Holds the focusing lens of a surveying telescope and slides along the sight line.

- Datum: the guide's front face, at mid travel; toward the eye is positive. Travel is 2.5 mm each way.
- Guide: black anodised aluminium, 17 mm bore, 17 mm long, with an 8 mm wide groove underneath. The tube rides on the groove's two edges. A sprung ball presses it down with 6.5 N at +6 mm.
- Lens: 13 mm across. Its rear face has a flat rim outside a 12 mm hollow, and that rim lies at +2.35 mm.
- A 3 mm driving plate with a 16.1 mm hole is bonded on, from -6 to -3 mm.
- Fixed glass stands at -9 mm and +17 mm.
- The lens must not tip or wander during focusing.
- -20 to +50 °C. 3,000 a year.

Steadiness comes from length and from a pair of materials that slides well. The tube is turned from brass, which runs smoothly on anodised aluminium, and its running surface is 16.97 mm across for the 17 mm bore.

It is 20 mm long, from -6 to +14 mm, which leaves 0.5 mm to the glass at each end of travel. At least 11.5 mm stays in the guide, and the sprung ball always presses between the ends of that length, so it can't tip the tube.

The front 3 mm is turned down to 16 mm for the driving plate, which seats against the step and sets itself square.

Inside, a 13.1 mm bore takes the lens from the front. Its flat rim rests on a shoulder at +2.35 mm, and beyond that a 12 mm bore passes the light. The mouth is opened to 14.4 mm.

CAD program (build123d, mm):

```python
"""Draw tube, along z toward the eye, at mid travel. The guide's front face, the brief's datum, is at z = 13."""

import math
from collections import namedtuple
from build123d import *

def rise(run, angle):
    return run * math.tan(math.radians(angle))


def facing(origin, way, x=None):
    return Plane(origin, x_dir=x, z_dir=way).location


def cut(*tools):
    add(list(tools), mode=Mode.SUBTRACT)


def drill(holes):
    """Drilled holes with their points; threads stand at their major diameter."""
    tools = []
    for hole in holes:
        r = hole.d / 2
        mouth = [(hole.tap / 2, -0.3), (hole.tap / 2, hole.thread), (r, hole.thread)] if hole.tap else [(r, -0.3)]
        if hole.sink:
            mouth = [(hole.sink / 2, -0.3), (hole.sink / 2, 0), (r, hole.sink / 2 - r)]
        section = Face(Wire.make_polygon([(u, 0, w) for u, w in [(0, -0.3), *mouth, (r, hole.depth), (0, hole.depth + rise(r, 31))]]))
        tools.append(facing(hole.at, hole.way) * Solid.revolve(section, 360, Axis.Z))
    if tools:
        cut(*tools)


Turned = namedtuple("Turned", "outside inside chamfer", defaults=(None, 0.3))


def contour(steps, sign, chamfer, ends):
    """(diameter, z) along a stepped profile, with its outer corners chamfered; sign is 1 outside and -1 in a bore."""
    sizes = [d if isinstance(d, tuple) else (d, d) for d, _ in steps[1:]]
    levels = [steps[0], *(z for _, z in steps[1:])]
    line = []
    for k, (low, high) in enumerate(sizes):
        below, above = sizes[k - 1][1] if k else ends[0], sizes[k + 1][0] if k + 1 < len(sizes) else ends[1]
        c = [chamfer if low == high > 0 and sign * (low - other) > 2 * chamfer + 0.15 else 0 for other in (below, above)]
        line += [(low - sign * 2 * c[0], levels[k]), (low, levels[k] + c[0]), (high, levels[k + 1] - c[1]), (high - sign * 2 * c[1], levels[k + 1])]
    return [p for k, p in enumerate(line) if not k or p != line[k - 1]]


def contours(piece):
    bore = piece.inside or [piece.outside[0], (0, piece.outside[-1][1])]
    return contour(piece.outside, 1, piece.chamfer, (0, 0)), contour(bore, -1, piece.chamfer, (999, 999))


def turn(piece):
    """Revolves a turned piece about z."""
    outside, inside = contours(piece)
    revolve(Face(Wire.make_polygon([(d / 2, 0, z) for d, z in outside + inside[::-1]])), Axis.Z)


Lens = namedtuple("Lens", "d y radii thick glasses clear", defaults=(0,))
FOCUSING_LENS = Lens(13, 11.5, (-51, -20, 21.6), (2, 1), "N-SF57, N-KZFS4", 12)
LENS_PLAY = 0.1
CARRIER_Y = 7
CARRIER_THICK = 3
DRAW_D = 17
DRAW_END = 27


def face_y(lens, face, across):
    """Where a lens's front (0) or back (-1) face lies, at a diameter."""
    r = lens.radii[face]
    return lens.y - face * sum(lens.thick) + r - math.copysign(math.sqrt(r * r - across * across / 4), r)


CARRIER_BACK = CARRIER_Y + CARRIER_THICK
DRAW_TUBE = Turned([CARRIER_Y, (DRAW_D - 1, CARRIER_BACK), (DRAW_D - 0.03, DRAW_END)],
                   [CARRIER_Y, (14.4, CARRIER_BACK - 0.5), (FOCUSING_LENS.d + LENS_PLAY, face_y(FOCUSING_LENS, -1, FOCUSING_LENS.clear)), (FOCUSING_LENS.clear, DRAW_END)], 0.2)
piece = DRAW_TUBE
holes = ()

with BuildPart() as part:
    turn(piece)
    drill(holes)

result = part.part
```
